Telescopic tubes of a suitcase handle are locked to each other by a sliding pin that a spring pushes outward and a rod draws in. Taking x inward from the inner tube's bore wall and z from the axis of the lock holes, the inner tube's 1 mm wall has a 4.3 mm hole, and the outer tube's wall, from x = -2 to -3, has one of 4.6 mm. The pin slides in a plastic pocket 5.5 mm wide, from z = -4.75 to 2.55 and 13.2 mm deep; its spring, 4 mm outside and 3.3 mm inside, fills the last 5.6 mm, and a 2.5 mm rod at x = 4.3, chamfered 0.5 mm at its tip, comes down 5 mm from z = 1. In the lower stages a plastic finger with the same tip, under the next inner tube, does the rod's work. Each pin holds 142 N either way, and eight a case make 240,000 a year.

Eight small, intricate pieces a case call for a process that leaves nothing to machine: die-cast zinc, tumbled smooth.

The nose is 4 mm thick and 3 mm long, so it ends flush with the outer tube. Its 0.2 mm chamfer leaves 0.8 mm of full contact. At 142 N that bears with 44 MPa, and the bending at the shoulder is at most 142 x 2.4/6.3 = 54 MPa, both modest for zinc.

A window through the body takes the rod. Its far side is a ramp at 20 degrees, greased, which turns the rod's descent into a pull. After 0.3 mm of slack, 4.7 mm of push gives 1.7 mm, and 1 mm already clears the outer wall.

The rod first pushes 1.2 mm above the nose's axis, and downward too, which would tip the rear end of a short pin down. Further down, it pushes below the axis and would lift that end. The body is therefore 7.6 mm long, with a heel under the spring that brings its guided length to 10.1 mm. A 2.8 mm spigot centres the spring.

CAD program (OpenSCAD, mm):

```openscad
// Lock pin.

$fn = 96;

PIN_Z = 7.5;
NOSE = 4;
NOSE_LONG = 3;
PIN_BODY = 7.6;
HEEL = 10.1;
ROD = 2.5;
ROD_X = 4.3;
RAMP = 20;
ROD_TIP = PIN_Z + 1;

// A block of half width y from z0 to z1, narrowing by its draft.
module block(x0, x1, y, z0, z1, taper) {
    long = x1 - x0;
    high = abs(z1 - z0);
    inset = high * tan(taper);
    translate([(x0 + x1) / 2, 0, z0])
        mirror([0, 0, z1 < z0 ? 1 : 0])
            linear_extrude(height = high, scale = [1 - 2 * inset / long, 1 - inset / y])
                square([long, 2 * y], center = true);
}

// Shoulder at x = 0; a rod or finger pushed down its greased ramp draws the nose in
// The heel under the spring keeps it from cocking: it trips under load up to a friction of 0.38
run = tan(RAMP);
touch = ROD_X + ROD / 2 - (ROD_TIP + 0.2 - PIN_Z) * run;  // the rod's chamfer rests 0.3 above it

module window() {
    intersection() {
        rotate([90, 0, 0])
            linear_extrude(height = 4, center = true)
                polygon([[0.95, -6], [touch - 6 * run, -6], [touch + 3 * run, 3], [0.65, 3]]);
        block(-10, 10, 1.6, 3, -6, taper = 2);
    }
}

module nose(chamfer = 0.2) {
    translate([-NOSE_LONG, 0, 0])
        rotate([0, 90, 0])
            rotate_extrude()
                polygon([
                    [0, 0],
                    [NOSE / 2 - chamfer, 0],
                    [NOSE / 2, chamfer],
                    [NOSE / 2, NOSE_LONG + 0.5],
                    [0, NOSE_LONG + 0.5]
                ]);
}

module peg() {
    translate([PIN_BODY - 0.5, 0, 0])
        rotate([0, 90, 0])
            cylinder(h = 2, d = 2.8);
}

difference() {
    union() {
        block(0, PIN_BODY, 2.5, 0, -4.5, taper = 1.5);
        block(0, PIN_BODY, 2.5, 0, 2.3, taper = 1.5);
        block(PIN_BODY - 1, HEEL, 2.4, -2.3, -4.5, taper = 1.5);
        nose();
        peg();
    }
    window();
}
```
